Two equal ribs, one above and one below a pinion, tie the lift drive to a robot's carriage. Seen from above, with x forward and y sideways from the slew axis, each rib joins the carriage plate's back at x = 241.5 mm, where that plate ends at y = 298 mm, to the drive's mounting plate at x = 172.9 mm, which has holes for M8 at y = 218, 250 and 282 mm. The rack's teeth reach y = 198 mm. A 38 mm harness and a cable chain, whose bracket has four M6 screws on 56 × 78 mm, are centred at x = 251, y = 345 mm, and a lubricator with an M10 × 1 thread sits above the pinion at x = 204, y = 240 mm. The pair takes 8 kN vertically in dusty air; 300 ribs are made a year.

Each rib bridges 69 mm and takes half of the 8 kN. As a cantilever, that is 4,000 N × 68.6 mm = 274 N m at the carriage. A plate 95 mm wide and 15.88 mm thick then sees 69 MPa. S235 is enough and welds well to the carriage plate.

The thickness serves the threads too. Three M8 holes go into the rib's back edge, and almost 4 mm of steel is left on each side of them.

The inner edge lies at y = 203 mm, 5 mm clear of the rack. Beyond y = 298 mm the rib widens into an ear, past the end of the carriage plate. It has a 44 mm hole, which leaves room for a grommet round the harness, and the chain bracket's four M6 threads. Both ribs are laser-cut to one outline and get every hole, the lubricator's included, so there is only one part to stock.

CAD program (FreeCAD, mm):

```python
"""Drive rib."""

import FreeCAD as App
import Part
from FreeCAD import Vector

PLATE_12 = 12.7
PLATE_16 = 15.88
PITCH = {3: 0.5, 4: 0.7, 5: 0.8, 6: 1, 8: 1.25, 10: 1.5, 12: 1.75, 14: 2, 16: 2}
CORE = {3: 2.5, 4: 3.3, 5: 4.2, 6: 5, 8: 6.8, 10: 8.5, 12: 10.2, 14: 12, 16: 14}
SEAT_CUT = 1
TUBE_X = 355.6
BLOCK_H = 55
PAD_SEAT = 3
RAIL_X = TUBE_X / 2 + PLATE_12 - PAD_SEAT
DRIVE_X = 157
LOOP_X = 251
LOOP_Y = 345
LOOP_SCREWS = (56, 78)
CARRIAGE_X = RAIL_X + BLOCK_H - SEAT_CUT
WING_Y = 298
RIB_IN = 203
RIB_SCREWS = (218, 250, 282)
LUBRICATOR_X, LUBRICATOR_Y = 204, 240  # over the pinion
RIB_HOLE = 44
X, Z = Vector(1, 0, 0), Vector(0, 0, 1)


def spots(points, z=0):
    return [Vector(x, y, z) for x, y in points]


def grid(width, length):
    return [(x, y) for x in (-width / 2, width / 2) for y in (-length / 2, length / 2)]


def drill(shape, places, d, depth, up=Z):
    """Holes from the places into the part, against up."""
    return shape.cut([Part.makeCylinder(d / 2, depth, p, -up) for p in places])


def tap(shape, places, m, depth, up=Z):
    """Blind thread, with the core hole three pitches deeper."""
    shape = drill(shape, places, m, depth, up)
    return drill(shape, places, CORE[m], depth + 3 * PITCH[m], up)


def plate(points, thickness):
    """A polygon plate; a third number rounds that corner."""
    ring = [Vector(p[0], p[1], 0) for p in points]
    solid = Part.Face(Part.makePolygon(ring + ring[:1])).extrude(Z * thickness)
    for x, y, size in (p for p in points if len(p) > 2):
        middle = Vector(x, y, thickness / 2)
        corner = [e for e in solid.Edges if e.CenterOfMass.distanceToPoint(middle) < 0.001]
        solid = solid.makeFillet(size, corner)
    return solid


def make_drive_rib():
    """Holds the drive plate; its ear takes the cable chain, whose axis is the origin."""
    back, front, inner, wing = DRIVE_X + PLATE_16 - LOOP_X, CARRIAGE_X - LOOP_X, RIB_IN - LOOP_Y, WING_Y - LOOP_Y
    rib = plate([(back, inner), (front, inner), (front, wing), (44, wing, 5), (44, 50, 8), (-39, 50, 8), (-39, wing, 8), (back, wing)], PLATE_16)
    rib = drill(rib, [Vector(0, 0, PLATE_16)], RIB_HOLE, PLATE_16)
    rib = drill(rib, spots(grid(*LOOP_SCREWS), PLATE_16), 6, PLATE_16)
    rib = drill(rib, [Vector(LUBRICATOR_X - LOOP_X, LUBRICATOR_Y - LOOP_Y, PLATE_16)], 10, PLATE_16)  # M10 x 1
    rib = tap(rib, [Vector(back, y - LOOP_Y, PLATE_16 / 2) for y in RIB_SCREWS], 8, 18, -X)
    return rib.removeSplitter()


result = make_drive_rib()
Part.show(result)
```
